On the motor end of a router's long ball screw, a locknut has to clamp the inner rings of two bearings, but it cannot reach them. Design what goes between.

Start from the rear face of the inner rings, toward the motor. The screw's journal is 30 mm in diameter. A 38 x 52 x 7 shaft seal sits in the housing from 3 to 10 mm and needs something to run on. The housing then narrows to a 42 mm hole that ends in an open pocket. The pocket's cast wall leans by 1°; where the locknut faces it, it lies at 45.7 to 46.6 mm. The locknut, M30 x 1.5, is 48 mm across and 20 long; its thread on the screw runs from 46 to 73 mm.

It all turns at up to 600 rpm. Screw stretch and peak thrust press 12.4 kN through the stack, and the end faces must be square or they will bend the screw. Grease and some dust are present. Yearly need: 120.

One plain sleeve does both jobs: it carries the locknut's force to the bearings and gives the seal its running surface. I turn it from C45 bar and induction-harden the outside to 55 HRC, because in this dust the lip would groove soft C45. The outside is then plunge-ground to Ra 0.2 to 0.8 µm, as turning marks can pump grease out. Bore and both faces are finished together after the hardening, so that they are square.

The outside is 38 mm, the seal's size, and passes the housing's 42 mm hole with 2 mm to spare all round. The bore is 30.05 mm, a slip fit on the journal.

It is 49 mm long. That brings the locknut at least 2.4 mm clear of the pocket's wall, which its 48 mm diameter could not pass, and 3 mm past the start of the thread, so the nut tightens on the sleeve and not on the thread's end.

On its way to the bearings the sleeve has to push through the seal's lip, which the 37 mm edge of a 0.5 mm chamfer could cut. So both ends have a smooth lead-in, 2.5 mm long, from 36 mm up to 38 mm. The sleeve can go in either way round, and the full 38 mm starts 0.5 mm before the seal. The bore's edges have 0.5 mm chamfers. At the faces this leaves 261 mm², so 12.4 kN gives 48 MPa, little for C45. Blackening protects it and adds almost no thickness under the seal or on the faces.

The model, in CadQuery:

```python
"""X spacer."""

import cadquery as cq

PLAY = 0.05  # a slip fit, on the diameter
BEARING_W = 15
CAP_SPIGOT = 6


class Drive:
    """One feed drive."""

    def __init__(self, journal, land, pocket, bracket):
        self.journal = journal
        self.land = land  # shoulder that the seals run on
        self.pocket = pocket  # end of the coupling pocket
        self.bracket = bracket  # length of the motor bracket


X = Drive(journal=30, land=38, pocket=145, bracket=226)


def turned(profile):
    """Revolves (diameter, z) corners about Z."""
    return (
        cq.Workplane("XZ")
        .polyline([(d / 2, z) for d, z in profile])
        .close()
        .revolve(360, (0, 0, 0), (0, 1, 0))
    )


SEAT_DEPTH = CAP_SPIGOT + 2 * BEARING_W
COLLAR_EDGE = 0.5  # chamfer of the bore
LIP_RAMP = (2, 2.5)  # lead-in for the seal's lip: on the diameter, and its length


def locknut_end(drive):
    return drive.pocket - 4


def spacer_size(drive):
    """Bore, outside and length of the sleeve between the locknut and the motor-end bearings."""
    return drive.journal + PLAY, drive.land, drive.bracket - SEAT_DEPTH - locknut_end(drive)


def collar(bore, outside, length):
    """A seal runs on its outside, which is hardened to 55 HRC and plunge-ground. Either end can push through the lip."""
    mouth, tip, ramp = bore + 2 * COLLAR_EDGE, outside - LIP_RAMP[0], LIP_RAMP[1]
    return turned([(bore, COLLAR_EDGE), (mouth, 0), (tip, 0), (outside, ramp),
                   (outside, length - ramp), (tip, length), (mouth, length), (bore, length - COLLAR_EDGE)])


result = collar(*spacer_size(X))
```
